- Job: hold 96 PCR tubes upright on a bench and carry a loose lid.
- Datum: centre of the foot, Z up, +Y rearward.
- Tubes: 8 × 12 at 9 mm pitch, 12 along X. Shoulder 6.0 mm, then a 17° cone 11 mm long, which must bear before the tip.
- Lid: inside 123.5 × 85.5 mm at its edge, Z = 10.5. It stands on the base at Z = 16, X = ±59.5, Y = ±42.
- Workstation: foot 123 × 85 mm. Each short side has two lugs, 1.8 mm proud, 3.5 wide, 10 high, front edges at Y −36.5 and +31; toes 11.5 long, 1.6 high run rearward from those edges.
- Plate skirts: free gap around the wells, 4 mm wide, 2.5 deep.
- Loads: 70 N down on any tube; 20 N pinch on the upper sides.
- −90 °C; 121 °C steam, unloaded; ethanol, bleach. Must drain.
- Mark rows and columns.
- 100,000 a year, cheap.

Steam, bleach and a low price point to polypropylene, and the volume pays for an injection mould.

Each well is an open sleeve with the tube's 17° cone, 6.2 mm at the mouth and 10 mm deep, so it seats the tube and drains. Ribs 8.5 mm deep join the 0.75 mm sleeves along every row and column. Passing between the sleeves, they would leave slivers of tool steel.

A flared skirt carries the 1.5 mm deck to the bench. Outside it, an open channel takes plate skirts, and a thin upright rim guides the lid. Twenty-two webs brace the rim and feed it with melt; the two end webs are 12 mm high, against 9 mm at the sides, because each braces its end wall alone.

The lugs reach the foot, so no slide is needed, and 1.5 mm cores keep them from being thick lumps. The sprue enters from below and its stub is drilled clear of the bench. Twenty sunk ticks index the wells.

The part in build123d (millimetres):

```python
"""Base."""

from math import radians, tan
from build123d import *

DRAFT, LEAST_DRAFT, EDGE = 1, 0.5, 0.3
LENGTH, WIDTH, HEIGHT, RIM_WALL = 123, 85, 16, 1.5
RIM_CORNER, RIM_FILLET = 1.5, 0.5
DECK_LENGTH, DECK_WIDTH, DECK_CORNER, SKIRT_DRAFT = 109.5, 72, 2, 7
DECK_WALL, SKIRT_WALL = 1.5, 1.2
SPRUE, SPRUE_LIFT, DRILL_POINT = 3, 0.5, 118  # its stub under the deck is drilled back, clear of the bench
COLUMNS, ROWS, PITCH = 12, 8, 9
MOUTH, LEAD_IN = 6.2, 0.5
CONE, WELL_DEPTH, SLEEVE_WALL = 17, 10, 0.75  # sleeves that are open below and drain
TICK_LENGTH, TICK_WIDTH, TICK_DEPTH, TICK_ASIDE = 3, 0.6, 0.25, 3.5
RIB_WALL, RIB_ROOT = 0.75, 1.05
SIDE_WEB, END_WEB = 5.3, 3.3  # wider roots at the skirt fill the gap to the sleeves where it is under 1
BLEND, ROOT = 0.3, 0.2  # in the upright corners and under the deck, drawn as chamfers
TIE_WALL, TIE_EDGE, TIE_BLEND = 1.4, 0.5, 1
END_TIE_HEIGHT = 12
SIDE_TIES, SIDE_TIE_HEIGHT = 10, 9  # in line with the ribs
LUGS_Y = (-36.5, 31)
LUG_PROUD, LUG_WIDTH, LUG_HEIGHT = 1.8, 3.5, 10
LUG_CORE = 1.5  # cored from below
TOE_LENGTH, TOE_HEIGHT, TOE_CORNER = 11.5, 1.6, 1  # the rear toes end flush with the rear wall
TIPS = Plane.XY.offset(HEIGHT - WELL_DEPTH)
RIB_DEPTH = WELL_DEPTH - DECK_WALL
WELL_END = MOUTH - 2 * WELL_DEPTH * tan(radians(CONE / 2))
GRID_X, GRID_Y = COLUMNS * PITCH / 2, ROWS * PITCH / 2


def skirt(z, wall=0):
    """Length, width and corner radius of the skirt at a height, outside or within a wall."""
    out = (HEIGHT - z) * tan(radians(SKIRT_DRAFT)) - wall
    return DECK_LENGTH + 2 * out, DECK_WIDTH + 2 * out, DECK_CORNER + out


def well(wall=0):
    """The bore of one well or, with a wall, the outside of its sleeve."""
    return Solid.make_cone(WELL_END / 2 + wall, MOUTH / 2 + wall, WELL_DEPTH, TIPS)


def pocket(x, y):
    """The hollow between sleeves and ribs in the middle of the grid, or at its edge, against the skirt."""
    size = PITCH - RIB_WALL
    in_x, in_y = (((web if at_edge else RIB_ROOT) - RIB_WALL) / 2 for web, at_edge in ((SIDE_WEB, y), (END_WEB, x)))
    with BuildPart() as hollow:
        with BuildSketch(TIPS):
            RectangleRounded(*skirt(TIPS.origin.Z, SKIRT_WALL))
        extrude(amount=RIB_DEPTH, taper=SKIRT_DRAFT)
        with Locations((x, y, TIPS.origin.Z + RIB_DEPTH / 2)):
            Wedge(size, RIB_DEPTH, size, in_x, in_y, size - in_x, size - in_y, rotation=(90, 0, 0), mode=Mode.INTERSECT)
        with Locations((x, y)), GridLocations(PITCH, PITCH, 2, 2):
            add(well(SLEEVE_WALL), mode=Mode.SUBTRACT)
        chamfer(hollow.edges().filter_by(Plane.XY, reverse=True), BLEND)
        chamfer(hollow.edges().group_by(Axis.Z)[-1], ROOT)
    return hollow.part


def base_room():
    """All that is hollow from below: the inside of the skirt, its pockets, and the cores of the lugs."""
    pockets = []
    for x in (-GRID_X, 0, GRID_X):
        for y in (-GRID_Y, 0, GRID_Y):
            pockets += GridLocations(PITCH, PITCH, 1 if x else COLUMNS - 1, 1 if y else ROWS - 1) * pocket(x, y)
    with BuildPart() as room:
        with BuildSketch():
            RectangleRounded(*skirt(0, SKIRT_WALL))
        extrude(amount=TIPS.origin.Z, taper=SKIRT_DRAFT)
        with BuildSketch():
            with Locations([(0, y + LUG_WIDTH / 2) for y in LUGS_Y]), GridLocations(LENGTH + LUG_PROUD - RIM_WALL, 0, 2, 1):
                Circle(LUG_CORE / 2)
        extrude(amount=LUG_HEIGHT - RIM_WALL, taper=LEAST_DRAFT)
        add(pockets)
    return room.part


def base_body():
    """The base as it is formed from above, still solid under the deck."""
    with BuildPart() as body:
        # Rim and lugs
        with BuildSketch():
            RectangleRounded(LENGTH, WIDTH, RIM_CORNER)
        extrude(amount=HEIGHT, taper=LEAST_DRAFT)
        for length, height, corner in ((LUG_WIDTH, LUG_HEIGHT, EDGE), (TOE_LENGTH, TOE_HEIGHT, TOE_CORNER)):
            with BuildSketch():
                with Locations([(0, y + length / 2) for y in LUGS_Y]):
                    RectangleRounded(LENGTH + 2 * LUG_PROUD, length, corner)
            extrude(amount=height, taper=LEAST_DRAFT)
        with BuildSketch():
            RectangleRounded(LENGTH - 2 * RIM_WALL, WIDTH - 2 * RIM_WALL, RIM_FILLET)
        extrude(amount=HEIGHT, taper=-LEAST_DRAFT, mode=Mode.SUBTRACT)
        # Deck
        with BuildSketch():
            RectangleRounded(*skirt(0))
        extrude(amount=HEIGHT, taper=SKIRT_DRAFT)
        fillet(body.edges().group_by(Axis.Z)[-1], EDGE)
        # Ties, blended into rim and skirt
        for plane, count, height, span in ((Plane.XZ, SIDE_TIES, SIDE_TIE_HEIGHT, WIDTH), (Plane.YZ, 1, END_TIE_HEIGHT, LENGTH)):
            with BuildSketch(plane) as ties:
                with Locations((0, height / 2)), GridLocations(PITCH, 0, count, 1):
                    Trapezoid(TIE_WALL, height, 90 - LEAST_DRAFT)
                fillet(ties.vertices().group_by(Axis.Y)[-1], TIE_EDGE)
            extrude(amount=(span - RIM_WALL) / 2, both=True)
            fillet([edge for edge in body.edges(Select.NEW) if edge.center().Z > EDGE], TIE_BLEND)
        # Wells and index
        with GridLocations(PITCH, PITCH, COLUMNS, ROWS):
            add(well(), mode=Mode.SUBTRACT)
        deck = body.faces().group_by(Axis.Z)[-1].sort_by(SortBy.AREA)[-1]
        fillet(deck.inner_wires().edges(), LEAD_IN)
        with BuildSketch(Plane.XY.offset(HEIGHT)):
            for middle, counts in (((-TICK_ASIDE, GRID_Y - PITCH), (COLUMNS, 1)), ((PITCH - GRID_X, 0), (1, ROWS))):
                with Locations(middle), GridLocations(PITCH, PITCH, *counts):
                    SlotOverall(TICK_LENGTH, TICK_WIDTH, rotation=90)
        extrude(amount=-TICK_DEPTH, mode=Mode.SUBTRACT)
    return body.part


def sprue(z):
    """The sprue, from a height up to the middle of the deck."""
    length = HEIGHT - DECK_WALL - z
    return Solid.make_cone(SPRUE / 2 - length * tan(radians(DRAFT)), SPRUE / 2, length, Plane.XY.offset(z))


point = Solid.make_cone(SPRUE / 2, 0, SPRUE / 2 / tan(radians(DRILL_POINT / 2)), Plane.XY.offset(SPRUE_LIFT))
with BuildPart() as base:
    add(base_body())
    add(base_room(), mode=Mode.SUBTRACT)
    add(sprue(SPRUE_LIFT) - point)

result = base.part
```
